- Datum: the wrist centre; x along the bend axis, −y toward the tool; mm.
- Neighbours at the fork, whose inner faces are at x ±35 and whose root is at y 75:
  - right bearing 45 × 58 × 7, at x 24 to 31
  - left bearing 30 × 42 × 7, at x −33.5 to −26.5
  - the gear's output boss, 32 across, on a face at x 34: eight M4 and one 4 mm pin on a 24 circle
  - a 16 mm bearing on the same axis, 3 deep in that face
  - a notch, 4 wide, in the tip of the fork's left arm, at y −42 and z 0 with the wrist straight: a gauge key lies in it and in the wrist's rim to set the bend axis to zero
- Tool drive, from the front: face at y −43, spigot 46 × 3, eight M3 on 56, one 3 mm pin; its motor, 40 across, reaches back to y 32.
- Three cables, up to 3.5 mm thick, enter along the axis from the left and go to the motor's back.
- A round cover, 64 across, closes the back at y 42.
- Peak torque 43 N m about x, 23 about y.
- 150 a year.

Two crossing cylinders hold everything: one 80 mm across on the bend axis, one 64 mm across for the tool drive. I cast them in A356-T6 round a plain core and mill from four sides. At 68 mm wide, the body clears each side of the fork by 1 mm.

A 42 mm bore takes the motor. A second bore, 30 mm across and 12 mm to the left, opens a way for the cables beside it, and a 38 mm hole lets them in from the left.

On the right, the 58 mm bearing sits in a ring groove 10 mm deep, round a 34 mm boss. The gear's output is screwed to that boss, so bearing and gear share one centre without adding width.

The bearings' outer rings turn with the wrist, so their seats are 0.015 mm tight. Only the rings touch the floors of the seats. Three M3 threads at the back hold the cover.

The model, in FreeCAD:

```python
"""Wrist body."""

import math
import FreeCAD as App
import Part
from FreeCAD import Vector

THREAD_PITCH = {2: 0.4, 3: 0.5, 4: 0.7, 5: 0.8, 6: 1, 8: 1.25}
LEAD_IN = 0.5
DOWEL_FIT, RING_FIT = 0.02, 0.015  # off the hole of a pressed dowel, and off the seat of a bearing's outer ring (N7)


class Taps:  # tapped holes that go down from a plane
    def __init__(self, on, points, m, depth):
        self.on, self.points, self.m, self.depth = on, points, m, depth


class Dowels:  # pins that are pressed into a plane, this deep
    def __init__(self, on, points, d, depth):
        self.on, self.points, self.d, self.depth = on, points, d, depth


class Notch:  # the two of a joint take one gauge key when its axis is at zero
    def __init__(self, on, start, end, depth):
        self.on, self.start, self.end, self.depth = on, start, end, depth


NOTCH_W, NOTCH_DEPTH = 4, 3
SEAM = 1
CHEEK_X = 46
FORK_X = 35
J5_CUP_BOSS_T = 2
J5_OUT_CIRCLE = 24
J5_OUT_HOLES = 9
J5_GROOVE = 10
J5_BOSS = 34


class Bearing:
    def __init__(self, bore, outside, width):
        self.bore, self.outside, self.width = bore, outside, width


J5_BEARING, SUPPORT_BEARING, INPUT_BEARING = Bearing(45, 58, 7), Bearing(30, 42, 7), Bearing(8, 16, 5)  # 6809, 6806 and 688, all sealed on both sides
SUPPORT_SUNK = 0.5
WRIST_R = 40
WRIST_HALF = FORK_X - SEAM
WRIST_NOSE_R = 32
WRIST_FRONT = 43
WRIST_BACK = 42
WRIST_BORE, WRIST_SEAT, WRIST_ACCESS, ACCESS_DEPTH = 42, 46, 38, 24


def plane(origin, x_dir, normal):
    """The placement of a plane, with its normal along z."""
    x, z = Vector(*x_dir), Vector(*normal)
    return App.Placement(Vector(*origin), App.Rotation(x, z.cross(x), z, "ZXY"))


J6_ON = plane((0, -WRIST_FRONT, 0), (1, 0, 0), (0, -1, 0))
TAIL_ON = plane((0, WRIST_BACK, 0), (1, 0, 0), (0, 1, 0))
J6_CIRCLE = 56
J6_SPIGOT = 3


def polar(radius, degrees):
    return radius * math.cos(math.radians(degrees)), radius * math.sin(math.radians(degrees))


def circle_of(diameter, count, first=0):
    return [polar(diameter / 2, first + 360 * k / count) for k in range(count)]


def tan(degrees):
    return math.tan(math.radians(degrees))


def put(on, shape):
    return shape.transformed(on.toMatrix())


def rod(d, low, high):
    return Part.makeCylinder(d / 2, high - low, Vector(0, 0, low))


def ring(inner, outer, low, high):
    return rod(outer, low, high).cut(rod(inner, low, high))


def drill_point(d, top):
    """The cone that a drill leaves at the end of its hole."""
    height = d / 2 * tan(20)
    return Part.makeCone(0, d / 2, height, Vector(0, 0, top - height))


def spots(on, points):
    return [on * App.Placement(Vector(x, y, 0), App.Rotation()) for x, y in points]


def tap_drill(m, depth):
    """The tap drill's diameter, and how deep it cuts to that diameter."""
    return round(m - THREAD_PITCH[m], 1), depth + math.ceil(4 * THREAD_PITCH[m]) / 2


def tap(taps):
    """Tapped holes, with the drill's point beyond the thread."""
    d, deep = tap_drill(taps.m, taps.depth)
    hole = rod(taps.m, -taps.depth, 0).fuse(rod(d, -deep, -taps.depth)).fuse(drill_point(d, -deep))
    return [put(at, hole) for at in spots(taps.on, taps.points)]


def dowel_seats(dowels):
    """Reamed holes for pressed pins, with the drill's point beyond."""
    d, drilled, depth = dowels.d - DOWEL_FIT, dowels.d - 0.2, dowels.depth
    hole = rod(d, -depth - 0.7, 0).fuse(rod(drilled, -depth - 1.5, -depth - 0.7)).fuse(drill_point(drilled, -depth - 1.5))
    return [put(at, hole) for at in spots(dowels.on, dowels.points)]


def rim_notch(on, radius, angle, depth=NOTCH_DEPTH):
    return Notch(on, polar(radius + NOTCH_W, angle), polar(radius, angle), depth)


def notch(cut):
    start, end = Vector(*cut.start, 0), Vector(*cut.end, 0)
    along = (end - start).normalize() * (NOTCH_W / 2)
    side = Vector(-along.y, along.x, 0)
    slot = Part.Wire([
        Part.LineSegment(start + side, end + side).toShape(),
        Part.Arc(end + side, end + along, end - side).toShape(),
        Part.LineSegment(end - side, start - side).toShape(),
        Part.Arc(start - side, start - along, start + side).toShape(),
    ])
    return put(cut.on, Part.Face(slot).extrude(Vector(0, 0, -cut.depth)))


def seat(d, depth):
    """A bore with its lead-in."""
    lead_in = Part.makeCone(d / 2, d / 2 + LEAD_IN, LEAD_IN, Vector(0, 0, -LEAD_IN))
    return lead_in.fuse(rod(d, -depth, -LEAD_IN))


J5_CUP_Z = WRIST_HALF - CHEEK_X  # the wrist's faces, measured from the fork's outer faces at x ±46
INPUT_BEARING_Z = (J5_CUP_Z + J5_CUP_BOSS_T - INPUT_BEARING.width, 1)  # from the same faces: the 16 mm bearing in the wrist, which also centres the gear's output, and a second one outside the wrist
WRIST_SIDES = [plane((WRIST_HALF, 0, 0), (0, 1, 0), (1, 0, 0)), plane((-WRIST_HALF, 0, 0), (0, 1, 0), (-1, 0, 0))]
J5_OUT_PIN, *J5_OUT_POINTS = circle_of(J5_OUT_CIRCLE, J5_OUT_HOLES, 90)
J5_OUT_TAPS, J5_OUT_DOWEL = Taps(WRIST_SIDES[0], J5_OUT_POINTS, 4, 9.5), Dowels(WRIST_SIDES[0], [J5_OUT_PIN], 4, 8)
PILOT_SEAT, GROOVE_RELIEF = J5_CUP_Z - INPUT_BEARING_Z[0], J5_BEARING.outside - 4  # only the bearings' outer rings touch the floors
WRIST_NOTCH = rim_notch(WRIST_SIDES[1], WRIST_R, 180, 1.5)
J6_TAPS = Taps(J6_ON, circle_of(J6_CIRCLE, 8, 22.5), 3, 10)
TAIL_TAPS = Taps(TAIL_ON, [polar(26.5, a) for a in (0, 105, 255)], 3, 8)
J6_DOWEL = Dowels(J6_ON, [(0, -J6_CIRCLE / 2)], 3, 6)  # through the adapter into the reducer
RELIEF_X, RELIEF_D = -12, 30  # the cables pass beside the J6 motor


def wrist_skin():
    across = put(plane((0, 0, 0), (0, 1, 0), (1, 0, 0)), rod(2 * WRIST_R, -WRIST_HALF, WRIST_HALF))
    nose = put(J6_ON, rod(2 * WRIST_NOSE_R, -WRIST_FRONT - WRIST_BACK, 0))
    return across.fuse(nose).removeSplitter()


def wrist_room(past=1.0):
    bore = put(TAIL_ON, rod(WRIST_BORE, -WRIST_FRONT - WRIST_BACK - past, past))
    relief = put(spots(TAIL_ON, [(RELIEF_X, 0)])[0], rod(RELIEF_D, -WRIST_BACK - 4, past))
    return bore.fuse(relief).removeSplitter()


right, left = WRIST_SIDES
wrist = wrist_skin().cut(wrist_room())
wrist = wrist.cut(put(right, seat(J5_BEARING.outside - RING_FIT, J5_GROOVE).cut(rod(J5_BOSS, -J5_GROOVE, 0))))
wrist = wrist.cut(put(right, ring(J5_BOSS, GROOVE_RELIEF, -J5_GROOVE - 0.5, -J5_GROOVE)))
wrist = wrist.cut(put(J6_ON, seat(WRIST_SEAT, J6_SPIGOT + 1)))
wrist = wrist.cut(put(right, seat(INPUT_BEARING.outside - RING_FIT, PILOT_SEAT)))
wrist = wrist.cut(put(left, seat(SUPPORT_BEARING.outside - RING_FIT, SUPPORT_SUNK + SUPPORT_BEARING.width)))
wrist = wrist.cut(put(right, rod(INPUT_BEARING.outside - 2, -PILOT_SEAT - 1, 0)))
wrist = wrist.cut(put(left, rod(WRIST_ACCESS, -ACCESS_DEPTH, 0)))
for taps in (J5_OUT_TAPS, J6_TAPS, TAIL_TAPS):
    wrist = wrist.cut(tap(taps))
for pins in (J5_OUT_DOWEL, J6_DOWEL):
    wrist = wrist.cut(dowel_seats(pins))
wrist = wrist.cut(notch(WRIST_NOTCH))

result = wrist.removeSplitter()
Part.show(result)
```
